Where each landing leg leaves a drone's belly, rain and dust must stay out. The belly has a flat underside with an opening of 54 x 64 mm, the longer side fore and aft, corners 3 mm.

A metal leg socket, 38 mm square, passes through it, leaning 30° outward from the vertical. At 1 mm below the belly's underside the socket's axis is 3.7 mm outboard of the opening's centre. The socket goes in first, from below, and the seal follows over it. Belly and socket move slightly against each other on landing.

There are four legs to a craft, so 240 seals a year.

A soft flat sheet does this job without a mould: 2 mm foam, laser-cut and bonded to the belly's underside.

The outline is 66 x 76 mm, so it laps the opening by 6 mm all round. Cut level, the leaning socket measures 38 / cos 30° = 43.9 mm across the craft and 38 mm along it. The hole is 42.5 x 36.6 mm, 1.4 mm smaller both ways, so the foam stretches round the socket and keeps touching it when the parts shift.

The hole sits 3.7 mm off the middle of the seal, toward the outside, where the leaning socket actually crosses the foam. Each seal therefore has a right way round. The outer corners are rounded to 10 mm.

CAD program (OpenSCAD, mm):

```openscad
// Strut seal. The origin lies under the middle of the belly's opening, on the seal's lower face,
// 2 mm below the belly's underside; x points outboard and z up.

$fn = 96;

ARM_Z = 484;
PLATE_T = 2;
FRAME_GAP = 40;
FLOOR_TOP = ARM_Z - FRAME_GAP / 2;
FLOOR_Z = FLOOR_TOP - PLATE_T;
SHELL_T = 1.5;
POST_L = 10;
BELLY_Z = FLOOR_Z - POST_L - SHELL_T;
BELLY_STRUT_SHIFT = 3.5;
STRUT_SEAL = [66, 76, 10];  // length, width, corner radius
STRUT_SEAL_HOLE = [42.5, 36.6];
STRUT_SEAL_T = 2;
STRUT_LEAN = 30;

module rounded_rectangle(length, width, radius) {
    offset(r = radius)
        square([length - 2 * radius, width - 2 * radius], center = true);
}

module seal() {
    linear_extrude(height = STRUT_SEAL_T)
        difference() {
            rounded_rectangle(STRUT_SEAL[0], STRUT_SEAL[1], STRUT_SEAL[2]);
            translate([(FLOOR_Z - BELLY_Z + STRUT_SEAL_T / 2) * tan(STRUT_LEAN) - BELLY_STRUT_SHIFT, 0])
                square(STRUT_SEAL_HOLE, center = true);
        }
}

seal();
```
